This is the upper surface of a drone's left outer wing, 150 a year. Measure outward from the joint face at its inner end, and aft from the leading edge there.

The section is NACA 4412. Its chord falls evenly from 297 at the joint to 217 at 1,139, where a separate tip begins, and the leading edge sweeps back 36 on the way. The lower skin meets this one on the chord plane. Inside, ribs, foam stringers and a web with carbon rods are bonded to it. They carry the bending. Strips up to 50 wide stay unsupported, and so does a patch of about 100 × 100 above the aileron's servo.

An aileron fills the trailing edge from 397 outward, and needs the last 54 of the chord free. Two latches cross the joint, centred 57 and 219 aft. Each needs an opening 22 wide and 43 long.

In a 3 g turn this wing lifts 236 N on 0.31 m². Expect −10 to +40 °C and sun. The surface should be smooth, and the price matters.

The bending is carried inside, so the skin has to take only the wing's slight twist, and hold its shape under about 760 Pa. A 1 mm sheet of ASA across a 50 mm strip sags about 0.4 mm, even if its edges are free to turn. The larger patch above the servo relies on the skin's curve, and is to be tested. ASA also stands sunlight.

At 150 a year I vacuum-form it. The tool is cheap, and a hollow one puts the outer face against the metal, so the aerofoil comes out true and smooth. Laid-up carbon would be stiffer, but costs hours of handwork for each skin.

The sheet stays bonded to carbon, which hardly shrinks. In 30 K of cold that puts about 5 MPa into it (9·10⁻⁵ × 30 × 2,000 MPa), a small part of its strength.

The router trims the edges, the aileron's gap and the two latch openings. The openings have round ends and the gap's inner corner a 1.6 radius, so that no crack starts there. The edge stops 0.08 short of the chord plane, half the glue line to the lower skin.

The part in FreeCAD (millimetres):

```python
"""Left top skin. x runs outward from the aircraft's middle, y aft and z up from the chord plane:
the joint face lies at x = 543, and the leading edge there at y = 17."""

import math
import FreeCAD as App
import Part
from FreeCAD import Vector

SKIN = 1  # wing, tailplane and fins
RIM = 0.08  # each half shell stops half a bond line short of its parting; it lies in its forming tool while it is bonded
SEAM = 0.05  # half the gap at a joint that comes apart
HALF_SPAN = 1750
ROOT_CHORD, TIP_CHORD, TIP_SWEEP = 335, 212, 55
WING_FOIL = (0.12, 0.04)  # thickness, camber
BOOM_X, STUB_HALF = 505, 38  # each boom carries a short length of wing
JOINT_OUT = BOOM_X + STUB_HALF
AILERON_X = 940
TIP_X = 1682
LATCH_SEATS = [(74, 14.5), (236, 7)]  # y and floor of the latch pockets
POCKET_WIDE = 22
POCKET_LEVER = 43
POCKET_CATCH = 34
AILERON_CHORD = 50  # hinge to trailing edge
AILERON_SHROUD = 4  # skin's edge ahead of the hinge
BIG = 2000


def foil_point(t, chord, foil, grow):
    """A point of a NACA section, grown outward; t runs from -1 (trailing edge, below) through 0 (nose) to 1."""
    def core(t):
        s = t * t
        half = 5 * foil[0] * (0.2969 * abs(t) - 0.126 * s - 0.3516 * s ** 2 + 0.2843 * s ** 3 - 0.1036 * s ** 4)
        line = foil[1] * (1 - ((s - 0.4) / (0.4 if s < 0.4 else 0.6)) ** 2)
        return Vector(s * chord, (line + math.copysign(half, t)) * chord, 0)
    along = core(min(t + 1e-4, 1)) - core(max(t - 1e-4, -1))
    along.normalize()
    p = core(t) + Vector(-along.y, along.x, 0) * grow
    return p.x + max(grow, 0) * t ** 16, p.y


def spline(points, start, end):
    """A cubic spline through points at parameters 0, 1, 2..., with its derivatives at both ends."""
    last = len(points) - 1
    poles = [points[0], points[0] + start * (1 / 3), *points[1:-1], points[-1] - end * (1 / 3), points[-1]]
    # the inner poles settle until the curve passes through every point
    for _ in range(60):
        for k in range(1, last):
            a = 1 / 4 if k == 1 else 1 / 6
            b = 1 / 4 if k == last - 1 else 1 / 6
            poles[k + 1] = (points[k] - poles[k] * a - poles[k + 2] * b) * (1 / (1 - a - b))
    curve = Part.BSplineCurve()
    curve.buildFromPolesMultsKnots(poles, [4] + [1] * (last - 1) + [4], [float(k) for k in range(last + 1)], False, 3)
    return curve.toShape()


def chord(x):
    return ROOT_CHORD + (TIP_CHORD - ROOT_CHORD) * abs(x) / HALF_SPAN


def nose(x):
    return SKIN + TIP_SWEEP * abs(x) / HALF_SPAN


def wing_wire(x, grow=SKIN, beyond=0.0):
    """The upper half of the wing's section at x, carried on by beyond past the chord line."""
    last = 1 if grow > 0 else 0.998
    points = []
    for k in range(15):
        y, z = foil_point(last * k / 14, chord(x), WING_FOIL, grow)
        points.append(Vector(x, nose(x) + y, z))
    start = Vector(0, 0, points[1].z - points[0].z)
    end = (points[-1] * 3 - points[-2] * 4 + points[-3]) * 0.5
    front, back = (Vector(x, p.y, -beyond) for p in (points[0], points[-1]))
    return Part.Wire([spline(points, start, end)] + Part.makePolygon([points[-1], back, front, points[0]]).Edges)


def wing(xs, grow=SKIN, beyond=0.0):
    """The wing between stations; grow 0 is the room inside the skin."""
    return Part.makeLoft([wing_wire(x, grow, beyond) for x in xs], True, True)


def aileron_hinge(x):
    """The hinge's y at x."""
    return nose(x) + chord(x) + SKIN - AILERON_CHORD


def prism(wire, z):
    """An outline on XY drawn between two heights."""
    return Part.Face(wire).translated(Vector(0, 0, z[0])).extrude(Vector(0, 0, z[1] - z[0]))


def pocket_outline(x, y):
    """A latch's pocket across the joint at x; its lever lies outward."""
    r = POCKET_WIDE / 2
    x0, x1 = x - POCKET_CATCH + r, x + POCKET_LEVER - r
    a, b = Vector(x0, y - r, 0), Vector(x1, y - r, 0)
    c, d = Vector(x1, y + r, 0), Vector(x0, y + r, 0)
    return Part.Wire([
        Part.LineSegment(a, b).toShape(),
        Part.Arc(b, Vector(x1 + r, y, 0), c).toShape(),
        Part.LineSegment(c, d).toShape(),
        Part.Arc(d, Vector(x0 - r, y, 0), a).toShape(),
    ])


def outer_span(more=0.0):
    return JOINT_OUT + SEAM - more, TIP_X + more


def aileron_gap():
    """What the aileron takes from the outer wing's skins."""
    edge = lambda x: Vector(x, aileron_hinge(x) - AILERON_SHROUD, 0)
    corner = edge(AILERON_X)
    outline = Part.makePolygon([corner, edge(TIP_X + 10), Vector(TIP_X + 10, 315, 0), Vector(AILERON_X, 315, 0), corner])
    gap = prism(outline, (-40, 40))
    return gap.makeFillet(1.6, [e for e in gap.Edges if (e.CenterOfMass - corner).Length < 0.01])


def outer_skin():
    skin = wing(outer_span(), SKIN, 1)
    skin = skin.common(Part.makeBox(2 * BIG, 2 * BIG, BIG, Vector(-BIG, -BIG, RIM)))
    skin = skin.cut(wing(outer_span(1), 0, 2))
    skin = skin.cut(aileron_gap())
    for y, floor in LATCH_SEATS:
        skin = skin.cut(prism(pocket_outline(JOINT_OUT, y), (floor, 40)))
    return skin.removeSplitter()


result = outer_skin()
Part.show(result)
```
